One bracket is to do two jobs in a robot's arm, four pieces a year. At the shoulder it joins one servo's horn to the next servo. At the elbow it joins a servo to the hand.

Gripped servo, datum its output axis: the faces of its horn and free horn are 39 mm apart, and the free horn floats 0.3 mm each way along the axis. Each has an 8 mm boss, 1.5 mm high, and screw holes every 45° on a 12 mm circle. The near end of the case and its cover plate sweeps a radius of 15 mm. The far end, 23 mm wide with its plate, reaches 30.5 mm from the axis, but the joint's travel keeps it at least 71° away from the bracket's other end. The servo must go in without the bracket being sprung open.

Other end, square to that axis and centred on it: either a 16 mm horn with the same boss and circle, or a hand with four M2 threads on that 12 mm circle. On the horn, an M3 screw head stands up to 3.9 mm above the horn's face. Round that horn lies an acetal ring, 31 mm across, which props the bracket's outside with at most 0.05 mm of play.

Stall torque is 1.37 N m, through the horn's side only. The arm also strikes and takes falls.

A U-shaped fork grips the servo from both sides, so its output shaft isn't bent by blows to the hand. At the shoulder the web also hangs on another servo's horn, from one side only; there the ring props the web, whose outside is flat for 35 mm along the gripped servo's axis. Across that axis the web is only 21 mm wide: the ring stands 5 mm past each edge, and props the web 10.5 mm from the horn's middle instead of 15.5 mm. I fold it from 2 mm aluminium 5052-H32 and drill it in a jig after folding, so that both cheeks line up.

The cheeks are 21 mm wide and 39 mm apart inside; the free horn's float takes up 0.3 mm of folding error either way. Each has an 8.25 mm slot, open at the end, that slides over the boss. Five holes lie on the half circle away from the slot's mouth. Two screws on the horn carry 1.37 / (2 × 0.006) = 114 N each at stall.

The web's inside is 22.5 mm from the axis. With a 15 mm sweep and a screw head 1.9 mm above the 2 mm web, 5.6 mm stays free. The servo's long side, at 71°, stays 6 mm off the web's edge.

A central 8.25 mm hole and four 2.2 mm holes in the web suit both the horn and the hand, so one shape does both jobs.

The part in build123d (millimetres):

```python
"""Arm fork. Shoulder and elbow share it: its web goes on a horn, or carries a hand.

The origin is the middle of the web's outside; the gripped servo's output axis runs along x at z = 24.5.
"""

import math
from build123d import *

MEDIUM = 2
M2_CLEAR = 2.2
M2_HEAD = 4.5
MARK_D, MARK_IN = 1.4, 3  # small holes on the line of a bend, this far from its ends
SERVO_H = 30.5
HUB_H = 4.25
BOSS_D = 8
HUB_R = 6  # radius of the ring of screw holes in horn and free horn
FACE = SERVO_H / 2
HUB_FACE = FACE + HUB_H  # half the gap between the cheeks
SLOT_W = BOSS_D + 0.25  # a cheek's slot slides over the pilot
SLOT_LEAD = 0.6  # lead-in at the slot's mouth
CHEEK_END = 3
ARM_REACH, ARM_FORK_W = 22.5, 21
BOTTOM = (Align.CENTER, Align.CENTER, Align.MIN)


def sin(degrees):
    return math.sin(math.radians(degrees))


def cos(degrees):
    return math.cos(math.radians(degrees))


def ring(*angles):
    return [(HUB_R * cos(a), HUB_R * sin(a)) for a in angles]


def both_sides(half):
    """A closed outline from its right half."""
    return [*half, *((-c[0], *c[1:]) for c in reversed(half) if c[0])]


HORN_SQUARE = ring(45, 135, 225, 315)


def outline(corners):
    """A polygon; a corner (x, y, r) is rounded."""
    with BuildSketch() as sketch:
        Polygon(*[c[:2] for c in corners], align=None)
        for x, y, r in (c for c in corners if len(c) == 3):
            fillet(sketch.vertices().sort_by_distance((x, y, 0))[0], r)
    return sketch.sketch


def fold(parent, start, heading, width, angle, t, marks=0):
    """Adds a bend that leaves the parent plane at start toward heading, and gives the plane of its flange (y away from the bend)."""
    root = parent.location * Pos(*start) * Rot(0, 0, heading - 90)
    centre = root * Pos(0, 0, 2 * t if angle > 0 else -t)
    section = Face(Wire.make_polygon([(root * Pos(x, 0, z)).position for x, z in ((-width / 2, 0), (width / 2, 0), (width / 2, t), (-width / 2, t))]))
    add(Solid.revolve(section, abs(angle), Axis(centre.position, Plane(root).x_dir * math.copysign(1, angle))))
    if marks:
        with Locations(centre * Rot(angle / 2 + 180 * (angle > 0), 0, 0)), GridLocations((width - 2 * MARK_IN) / (marks - 1), 0, marks, 1):
            Cylinder(MARK_D / 2, 2 * t + 0.1, align=BOTTOM, mode=Mode.SUBTRACT)
    return Plane(centre * Rot(angle, 0, 0) * centre.inverse() * root)


def wall(plane, sketch, t):
    extrude(plane * sketch, amount=t, dir=plane.z_dir)


def tab(width, length, r=1.5):
    return outline([(-width / 2, 0), (width / 2, 0), (width / 2, length, r), (-width / 2, length, r)])


def drill(plane, points, d, t, sunk=False, below=0):
    """Holes through one wall; a countersink lies on the plane's own face, the outside of a fold, and takes the head so far below it."""
    with Locations(*[plane.location * Pos(*p) for p in points]):
        Cylinder(d / 2, t, align=BOTTOM, mode=Mode.SUBTRACT)
        if sunk:
            Cone(M2_HEAD / 2 + below, d / 2, (M2_HEAD - d) / 2 + below, align=BOTTOM, mode=Mode.SUBTRACT)


def slotted(blank, pivot, end, opens=90):
    """A cheek with the slot for a hub's pilot, which opens toward that angle at end from the pivot."""
    w = SLOT_W / 2
    with BuildSketch() as cheek:
        add(blank)
        with Locations(Pos(*pivot) * Rot(0, 0, opens - 90)):
            Circle(w, mode=Mode.SUBTRACT)
            Polygon(*both_sides([(w, 0), (w, end - SLOT_LEAD), (w + 3, end - SLOT_LEAD + 3)]), align=None, mode=Mode.SUBTRACT)
    return cheek.sketch


def cheek_holes(pivot, opens=90):
    return [(pivot[0] + x, pivot[1] + y) for x, y in ring(*(opens + a for a in range(90, 271, 45)))]


flat, pivot = HUB_FACE - MEDIUM, (0, ARM_REACH - MEDIUM)
with BuildPart() as fork:
    Box(2 * flat, ARM_FORK_W, MEDIUM, align=BOTTOM)
    for s in (1, -1):
        cheek = fold(Plane.XY, (s * flat, 0), 90 - 90 * s, ARM_FORK_W, 90, MEDIUM, marks=2)
        wall(cheek, slotted(tab(ARM_FORK_W, pivot[1] + CHEEK_END, 2), pivot, CHEEK_END), MEDIUM)
        drill(cheek, cheek_holes(pivot), M2_CLEAR, MEDIUM)
    drill(Plane.XY, [(0, 0)], SLOT_W, MEDIUM)
    drill(Plane.XY, HORN_SQUARE, M2_CLEAR, MEDIUM)

result = fork.part
```
